The right flank of a driverless stacker needs a removable cover over mast and cables, which also carries the charging contacts. Depths run from the column's fork-side face, heights from the floor.

- Skirt ends at 238; the next cover starts at 1,670. Column: 110 deep.
- The front cover's deck meets the column at 1,318. Below it, a 10 mm bulkhead stands between column and body, at depths 102 to 112, up to height 1,320 and to 4 from the side. The cables pass through holes in it. The body's side must be closed to depth 220 up to 1,140; above that the front cover's shoulder slopes over.
- Brackets: M5 pairs, 40 apart, about depth 55, at 290, 720, 1,110 and 1,645.
- Light: 400 × 60, at depth 55, height 1,398.
- Contact insulator: 148 × 154, at depth 83, height 419. M4 screws at depths 35 and 85, heights 352 and 486. Live nuts behind it at the same depths, heights 378 and 424; a 24 mm live washer at depth 87, height 461.
- On the column's drive-end face, 32 in from the side: antenna neck 22 at 1,410; fixed loom, one 7 mm cable, at 1,612. Its 30 mm grommet sits in the fixed cable duct, 2 outside this face, and stays there.
- 400 a year.

One 2 mm DC01 sheet, laser-cut with two bent flanges, covers the flank in a single piece. No press tool is needed, and eight M5 screws release it.

A 100 mm flange closes the fork side over the full height. On the drive-end side a 60 mm flange starts only at 1,322, just above the deck. Below that the bulkhead stands in its place and closes the column. From 1,212 down the sheet runs on flat, to depth 223. Its upper corner slopes off.

The light's window is 0.6 mm larger than the lens all round.

Behind the insulator, a window of 86 × 116 mm keeps the steel away from live metal. The nearest piece, the pilot contact's washer, clears it by 4 mm. Four 5.4 mm holes round the window take clinch nuts for the M4 screws.

The loom's hole is joined to the flange's edge by a 22 mm slot, so the cover comes off and the loom stays.

The model, in build123d:

```python
"""Side cover right, mirrored from the left one.

x = -45 is the column's fork-side face, and depths run from there toward -x. z = 0 is the floor.
The finished cover's outside lies on y = 0, its flanges point to +y.
"""

import math
from functools import cache
from build123d import *

UP = (0, 0, 1)
FORE = (-1, 0, 0)
PASS = {3: 3.4, 4: 4.5, 5: 5.5, 6: 6.6, 8: 9, 10: 11, 12: 13.5}  # ISO 273 medium
PANEL_HOLE = 22.3
HALF = 460
SHEET = 2  # every steel cover, and its inside bend radius
SEAM = 2
SKIRT_TOP = 238
COLUMN_BACK = -155
COLUMN_FACE = -45
COLUMN_SEAM = 1668
BACK_FLANGE, FACE_FLANGE = 60, 100
SIDE_X, SIDE_KNEE, SHOULDER_X, SHOULDER_Z = -268, 1150, -222, 1212
DECK_Z = 1318
LIGHT_Z, LIGHT_H, LIGHT_W, LIGHT_R = 1398, 400, 60, 12
LENS_PLAY = 0.6
ANTENNA_Z, COLUMN_CABLE_Y = 1410, 428
PAD_Z = 419
CHARGE_SCREWS_X = (-130, -80)
PAD_SCREWS_Z = (352, 486)
TERMINAL_WINDOW = (86, 116)  # behind the insulator, it keeps the steel cover clear of the live nuts and washer
DUCT_Z = 1612
COLUMN_GROMMET = (30, 24)
KEYHOLE = 22
BRACKET_SCREWS = 40
SIDE_BRACKETS = (290, 720, 1110, 1645)
OUTER_X = -100


def aim(point, way):
    """A place whose z axis points that way."""
    return Plane(point, z_dir=way).location


def strip(points, thickness, radius):
    """The section of a bent sheet along a middle line, with that inside radius."""
    line = [Vector(p) for p in points]
    ways = [(b - a).normalized() for a, b in zip(line, line[1:])]
    mitres = [Vector(UP).cross(a + b) / (1 + a.dot(b)) * thickness / 2 for a, b in zip(ways[:1] + ways, ways + ways[-1:])]
    with BuildSketch() as section:
        Polygon(*[p + m for p, m in zip(line, mitres)], *[p - m for p, m in zip(line[::-1], mitres[::-1])], align=None)
        for corner, mitre, a, b in zip(line[1:], mitres[1:], ways, ways[1:]):
            inward = mitre * math.copysign(1, a.cross(b).Z)
            fillet(section.vertices().sort_by_distance(corner + inward)[0], radius)
            fillet(section.vertices().sort_by_distance(corner - inward)[0], radius + thickness)
    return section.sketch


COVER_Z = SKIRT_TOP + SEAM


def column_section():
    """The cover's section round the mast; its outside lies on y = 0."""
    mid = SHEET / 2
    back, face = COLUMN_BACK + mid, COLUMN_FACE - mid
    return strip([(back, -BACK_FLANGE), (back, -mid), (face, -mid), (face, -FACE_FLANGE)], SHEET, SHEET)


@cache
def make_side_cover_left():
    edge = COLUMN_BACK + 3 * SHEET
    with BuildPart() as cover:
        extrude(Plane.XY.offset(COVER_Z) * column_section(), amount=COLUMN_SEAM - COVER_Z, dir=UP)
        with Locations((edge, 0, DECK_Z + 2 * SEAM)):
            Box(100, 2 * FACE_FLANGE, DECK_Z, align=(Align.MAX, Align.CENTER, Align.MAX), mode=Mode.SUBTRACT)
        with BuildSketch(Plane.XZ) as panel:
            Polygon((edge, COVER_Z), (edge, SHOULDER_Z), (SHOULDER_X, SHOULDER_Z), (SIDE_X, SIDE_KNEE), (SIDE_X, COVER_Z), align=None)
            fillet([v for v in panel.vertices() if v.X < edge - 1 and v.Y > COVER_Z + 1], 20)
        extrude(amount=SHEET)
        with BuildSketch(Plane.XZ):
            with Locations((OUTER_X, LIGHT_Z)):
                RectangleRounded(LIGHT_W + 2 * LENS_PLAY, LIGHT_H + 2 * LENS_PLAY, LIGHT_R + LENS_PLAY)
            with Locations(*[(OUTER_X, z) for z in SIDE_BRACKETS]), GridLocations(BRACKET_SCREWS, 0, 2, 1):
                Circle(PASS[5] / 2)
        extrude(amount=SHEET, mode=Mode.SUBTRACT)
        for d, z in ((PANEL_HOLE, ANTENNA_Z), (COLUMN_GROMMET[0], DUCT_Z)):
            with Locations(aim((COLUMN_BACK, COLUMN_CABLE_Y - HALF, z), FORE)):
                Hole(d / 2, SHEET)
        with Locations((COLUMN_BACK, COLUMN_CABLE_Y - HALF, DUCT_Z)):
            Box(2 * SHEET, BACK_FLANGE, KEYHOLE, align=(Align.CENTER, Align.MAX, Align.CENTER), mode=Mode.SUBTRACT)  # the cover comes off, and the loom stays
    return cover.part


with BuildPart() as cover:
    mirror(make_side_cover_left(), Plane.XZ)
    with BuildSketch(Plane.XZ):
        with Locations((sum(CHARGE_SCREWS_X) / 2, PAD_Z)):
            RectangleRounded(*TERMINAL_WINDOW, 6)  # the charging contacts' terminals pass here
        with Locations(*[(x, z) for x in CHARGE_SCREWS_X for z in PAD_SCREWS_Z]):
            Circle(5.4 / 2)  # M4 clinch nuts
    extrude(amount=-SHEET, mode=Mode.SUBTRACT)

result = cover.part
```
